The piston of a double-acting air cylinder, 19.05 mm bore, 38.1 mm stroke.

- Datum: the rod's shoulder, 6.31 mm across. Behind it the rod has a 3.7 neck 1.6 long, then #10-32 thread to 13.5. Its tail is then formed into a head 6.2 across and 1.2 thick. Anaerobic sealant shuts the way along the thread.
- Two rubber U-cups, 9/16 x 3/4 x 3/32 in, one for each direction.
- A slit flexible magnet ring, 18.5 x 15.2 x 6.35, its middle 6.0 behind the datum.
- The cylinder's end faces are 58.1 apart; with the rod drawn in, the datum stands 16.0 ahead of the rear one. The piston may strike neither, though the outside stops give a few tenths under a blow.
- 157 N out, 140 N back; at most 17 bar.
- 1,000 pieces a year.

End faces 58.1 apart, less a 38.1 stroke, leave 20 mm. The piston is 18 long, 15 of it behind the datum, so 1 mm stays free at each end, more than the stops give.

It is turned from 6061-T6, with lands, pilot and thread cut in one chucking, which keeps them concentric. Tumbling then breaks the edges that the rubber passes.

At 18.85 across it clears the bore by 0.1 a side. Cup grooves, 3.0 wide with a 14.3 root, lie 1.4 from either face. The magnet's groove in the middle is 6.5 wide, which gives the ring 0.15 of play.

A 6.35 pilot, 3.0 deep, centres the rod and seats its shoulder. The #10-32 thread follows. A recess in the rear face, 7.2 x 1.5, hides the rod's formed head 0.3 below the surface.

The model, in CadQuery:

```python
"""Piston. Its front face lies on z = 0, and z runs to the rear; the rod's shoulder, the brief's datum, seats at z = 3."""

import cadquery as cq

IN = 25.4
NO10_32_D = 0.19 * IN
BORE = 3 / 4 * IN
EDGE = 0.3
PISTON_D = BORE - 0.2
PISTON_L = 18.0
CUP_D = 9 / 16 * IN
CUP_GROOVE_W = 3.0
CUP_LAND = 1.4
MAGNET_BORE = 15.2
MAGNET_W = IN / 4
MAGNET_PLAY = 0.15
PISTON_PILOT, PISTON_SINK_D, PISTON_SINK = 3.0, 7.2, 1.5
ROD_BORE = IN / 4


def groove_flank(root, z):
    """One flank of a groove in a piece that fills the cylinder's bore."""
    return cq.Workplane("XY").workplane(offset=z).circle(BORE / 2).circle(root / 2)


PISTON_GROOVES = [(CUP_D, CUP_LAND, CUP_GROOVE_W), (MAGNET_BORE, (PISTON_L - MAGNET_W - MAGNET_PLAY) / 2, MAGNET_W + MAGNET_PLAY),
                  (CUP_D, PISTON_L - CUP_LAND - CUP_GROOVE_W, CUP_GROOVE_W)]

piston = cq.Workplane("XY").circle(PISTON_D / 2).extrude(PISTON_L).edges("%CIRCLE").chamfer(EDGE)
for root, at, width in PISTON_GROOVES:
    piston = piston.cut(groove_flank(root, at).extrude(width))

piston = (
    piston
    .faces("<Z").workplane().hole(NO10_32_D)
    .faces("<Z").workplane().cskHole(ROD_BORE, ROD_BORE + 2 * EDGE, 90, depth=PISTON_PILOT)
    .faces(">Z").workplane().hole(PISTON_SINK_D, PISTON_SINK)
)

result = piston
```
